Technicians reach a robot's plugs and brake board by taking off the rear part of its base cover, so this part comes off often. Heights are from the floor, and y runs rearward from the robot's centre. The base is a rounded rectangle, 438 x 486 mm, with a flat top at 192 mm. The front cover, 3 mm thick, ends at y 174 at the top and y 182 near the floor; beyond that its inner half, 1.35 mm thick, runs on for 6 mm. A soft bumper surrounds the foot up to 53 mm, over a flange whose top is at 36.6 mm. The lead of the bumper's rear contact strip passes in through the cover's rear wall, 40.5 mm up and 70 mm to the robot's right of the middle (x -70). The chassis offers a plate with its top at 176 mm. The robot's body stays in place above the base, its underside at 219 mm. Dock contacts, switches and the middle of each sensor on a panel at y 227 must stay reachable, within 154 mm of width and from 66 to 148 mm high. The part takes everyday knocks indoors. The tool may have one side core. 1,000 a year.

I mould it in ABS with a 3 mm wall and 1.5 degrees of draft, drawn upward. The one side core forms the window for the panel, 162 x 92 mm, which clears the controls all round.

At the seam the outer half of the wall laps over the front cover's inner half with 0.3 mm of gap, so the joint hides small errors and can't be seen through. The seam leans 3 degrees, which lets the mould's halves close on it without rubbing.

Two screws in sunk wells hold it, 139 mm to each side at y 189, standing on the chassis plate. Their holes are 5 mm for M4, because shrinkage moves them. With the screws out, the cover lifts 17 mm, clears the bumper's lip and comes away to the rear.

The rim ends at 37 mm, just above the bumper's flange, so the bumper can still move. A small notch there passes a sensor lead.

The part in build123d (millimetres):

```python
"""Rear cover. With its two screws out it lifts from the bumper and comes off to the rear, which bares the two base plugs and the brake board."""

import functools
import math
from build123d import *

ON = (Align.CENTER, Align.CENTER, Align.MIN)
WIDE = {3: 3.8, 4: 5}  # in large mouldings, whose shrinkage moves the far holes


def two(x, y):
    return [(-x, y), (x, y)]


base_plan = (219, 243, 140, 120, 650, 450)
wall = 3
draft = 1.5
shut_off = 3
bumper_z = 24
bumper_top = 53
strip_leads, strip_lead_z = [(70, -237.5), (-70, 237.5)], 40.5
shoulder_z, slot_floor_z, shoulder_width, shoulder_blend = 178, 192, 15, 5
side_wells, rear_wells, large_well_d = two(188, -40), two(139, 189), 11
inner_wells = two(60, 158)
cover_seam_y, cover_lap, cover_gap = 174, 6, 0.3
small_wells, small_well_d = two(67, -209), 7.5
dock_window, dock_window_z = (162, 92, 10), 106
bottom_z = bumper_z
bottom_t = 10
bottom_top = bottom_z + bottom_t
base_plate_z = 171
base_plate_t = 5
base_plate_top = base_plate_z + base_plate_t


@functools.cache
def plan_arcs(plan, inset=0):
    """The +x half of a plan outline, from the front to the rear: (end point, radius, centre) of its five tangent arcs."""
    half_width, half_length, front_r, rear_r, side_r, end_r = (size - inset for size in plan)
    side = Vector(half_width - side_r, 0)
    corners = []
    for way, corner_r in ((-1, front_r), (1, rear_r)):
        end = Vector(0, way * (half_length - end_r))
        span, to_side, to_end = (end - side).length, side_r - corner_r, end_r - corner_r
        turn = math.degrees(math.acos((span**2 + to_side**2 - to_end**2) / (2 * span * to_side)))
        centre = side + (end - side).normalized().rotate(Axis.Z, way * turn) * to_side
        corners.append((end, centre, end + (centre - end).normalized() * end_r, side + (centre - side).normalized() * side_r))
    (front, front_corner, a, b), (rear, rear_corner, d, c) = corners
    return [(a, end_r, front), (b, front_r, front_corner), (c, side_r, side), (d, rear_r, rear_corner), (Vector(0, half_length), end_r, rear)]


def plan_face(inset, z=0):
    """The outline of the base, set in by inset."""
    arcs = plan_arcs(base_plan, inset)
    right = [end for end, _, _ in arcs[:4]]
    points = right + [Vector(-p.X, p.Y) for p in reversed(right)]
    radii = [arcs[k][1] for k in (1, 2, 3, 4, 3, 2, 1, 0)]
    with BuildSketch(Plane.XY.offset(z)) as outline:
        with BuildLine():
            for start, end, radius in zip(points, points[1:] + points[:1], radii):
                RadiusArc(start, end, -radius)
        make_face()
    return outline.sketch


def section_face(points):
    """A polygon; a third number at a corner is the radius that rounds it."""
    with BuildSketch(mode=Mode.PRIVATE) as outline:
        Polygon(*[point[:2] for point in points], align=None)
        for x, y, radius in (point for point in points if len(point) == 3):
            fillet(outline.vertices().sort_by_distance((x, y, 0))[0], radius)
    return outline.sketch


def turned(points):
    """A profile of (radius, z) turned about z."""
    with BuildPart() as swept:
        with BuildSketch(Plane.XZ):
            add(section_face(points))
        revolve(axis=Axis.Z)
    return swept.part


def well(bore, low, top, floor=wall):
    """A screw well that narrows downward: its boss and its hollow."""
    lean = (top - low) * math.tan(math.radians(0.8))
    boss = turned([(0, low), (bore / 2 + 2 - lean, low), (bore / 2 + 2, top), (0, top)])
    return boss, turned([(0, low + floor), (bore / 2 - lean, low + floor), (bore / 2 + 0.02, top + 1), (0, top + 1)])


@functools.cache
def cover_body(depth=0):
    """The solid inside the base cover's surface, or inside one that lies depth under it."""
    lean, low = math.tan(math.radians(draft)), bottom_top + wall - depth
    slope = math.atan2(slot_floor_z - shoulder_z, shoulder_width)
    knee_z = shoulder_z - depth * math.tan((math.pi / 2 - slope) / 2)
    with BuildPart() as body:
        extrude(plan_face(depth + (low - bumper_top) * lean, low), knee_z - low, dir=(0, 0, 1), taper=draft)
        extrude(body.faces().sort_by(Axis.Z)[-1], slot_floor_z - depth - knee_z, taper=90 - math.degrees(slope))
        fillet(body.edges().filter_by_position(Axis.Z, knee_z - 0.1, slot_floor_z + 0.1).filter_by(GeomType.CIRCLE), shoulder_blend - depth)
    return body.part


def cover_wells(rear=False):
    groups = [(rear_wells, large_well_d, 4)] if rear else [(side_wells + inner_wells, large_well_d, 4), (small_wells, small_well_d, 3)]
    return [(places, well(bore, base_plate_top, slot_floor_z + 1), screw) for places, bore, screw in groups]


def behind_seam(shift):
    """All that lies more than shift behind the seam of the two base covers, which leans for their draft."""
    top_y, top_z, rear_y = cover_seam_y + shift, 2 * slot_floor_z, 2 * base_plan[1]
    lean = slot_floor_z * math.tan(math.radians(shut_off))
    with BuildPart(mode=Mode.PRIVATE) as room:
        with BuildSketch(Plane.YZ):
            Polygon((top_y + lean, 0), (rear_y, 0), (rear_y, top_z), (top_y - lean, top_z), align=None)
        extrude(amount=2 * base_plan[0], both=True)
    return room.part


def cover_wall(rear=False):
    """The whole wall of the base, with the screw wells of one cover."""
    with BuildPart() as cover:
        add(cover_body())
        add(cover_body(wall), mode=Mode.SUBTRACT)
        for places, (boss, hollow), screw in cover_wells(rear):
            for x, y in places:
                add(Pos(x, y) * boss & cover_body(wall / 2))
            with Locations(*places):
                add(hollow, mode=Mode.SUBTRACT)
                with Locations((0, 0, base_plate_top)):
                    Cylinder(WIDE[screw] / 2, wall, align=ON, mode=Mode.SUBTRACT)
        add(lead_notches(), mode=Mode.SUBTRACT)
    return cover.part


def lead_notches():
    """Behind the bumper, for the bump strips' leads."""
    with BuildPart() as notches:
        with BuildSketch(Plane.XY.offset(bottom_top)):
            with Locations(*strip_leads):
                Rectangle(8, 14)
        extrude(amount=strip_lead_z + 2.5 - bottom_top, taper=3)
    return notches.part


def rear_cover_rebate():
    return cover_body((wall - cover_gap) / 2) - behind_seam(cover_lap + cover_gap)


with BuildPart() as cover:
    add(cover_wall(rear=True))
    add(behind_seam(cover_gap), mode=Mode.INTERSECT)
    add(rear_cover_rebate(), mode=Mode.SUBTRACT)
    with BuildSketch(Plane.XZ.offset(18 - base_plan[1])):
        with Locations((0, dock_window_z)):
            RectangleRounded(*dock_window)
    extrude(amount=-20, taper=-3, mode=Mode.SUBTRACT)

result = cover.part
```
